Each leg of an air-sprung table holds a 0.4 l supply chamber, made from steel tube. Its upper end needs an airtight closure that also takes the air connection.

- Tube: 60 mm outside, 56 mm bore, cut square.
- Pressure: 5.5 bar at most, clean dry air.
- Connection: a straight push-in fitting for 6 mm hose, G1/8 with 6 mm of thread, upright on the tube's axis.
- All air in or out must pass a porous bronze disc, 8.7 mm across and 2 mm thick. It goes in from above before the fitting, and must stay clear of the fitting's end.
- The finished chamber is pushed up into the leg through a 66 mm hole.
- The joint to the tube is never opened again.
- Make 600 a year.

Pressure lifts this lid with 0.55 MPa x 2463 mm² = 1.35 kN, which a far thinner disc would hold. The port sets the thickness.

The port needs 8 mm of G1/8 thread, then a plain 8.8 mm bore down to 12 mm. The disc lies at the bottom of that bore, on a cone that narrows to a 5 mm air way, and 4 mm remain between it and the fitting. Cone included, this takes about 13 mm. Air leaving the chamber would lift a loose disc toward the fitting and slip past its edge, so after welding the disc is glued in, round its rim only; the glue also fills the 0.05 mm gap there.

A 10 mm lid with a 5 mm pilot below gives 15 mm in the middle, while only 10 mm stands above the tube. The pilot, 55.6 mm across, also centres the lid in the 56 mm bore for welding.

It is turned from mild steel S235, so that it can be welded airtight to the steel tube. Port, disc seat and pilot share one axis, which suits a lathe. The outside equals the tube's 60 mm and passes the 66 mm hole with 3 mm all round.

The model, in build123d:

```python
"""Tank lid."""

from build123d import *

G18 = 9.73
G18_CORE = 8.8
G18_L = 8
EDGE = 0.5  # chamfer on turned edges
RISER_BORE = 5
PORT_DEPTH = 12
TANK_D = 60
TANK_WALL = 2
TANK_LID_T = 10
TANK_PILOT = 5


def turned(*profile):
    """A body of revolution about z from points (r, z); a third number rounds that corner."""
    with BuildPart(mode=Mode.PRIVATE) as body:
        with BuildSketch(Plane.XZ) as section:
            Polygon(*(p[:2] for p in profile), align=None)
            for r, z, radius in (p for p in profile if len(p) == 3):
                fillet(section.vertices().sort_by_distance((r, z, 0))[0], radius)
        revolve(section.sketch, Axis.Z)
    return body.part


def restrictor_port(face, way):
    """Points (r, z) of a G1/8 port in this face, from the air way outward; the restrictor lies at the end of its tapping hole."""
    floor, thread_end = face + way * PORT_DEPTH, face + way * G18_L
    return [(RISER_BORE / 2, floor + way * 0.3 * (G18_CORE - RISER_BORE)), (G18_CORE / 2, floor), (G18_CORE / 2, thread_end), (G18 / 2, thread_end), (G18 / 2, face)]


r, pilot = TANK_D / 2, TANK_D / 2 - TANK_WALL - 0.2

result = turned((RISER_BORE / 2, -TANK_PILOT), (pilot - EDGE, -TANK_PILOT), (pilot, EDGE - TANK_PILOT), (pilot, 0), (r, 0), (r, TANK_LID_T - 1), (r - 1, TANK_LID_T),
              *reversed(restrictor_port(TANK_LID_T, -1)))
```
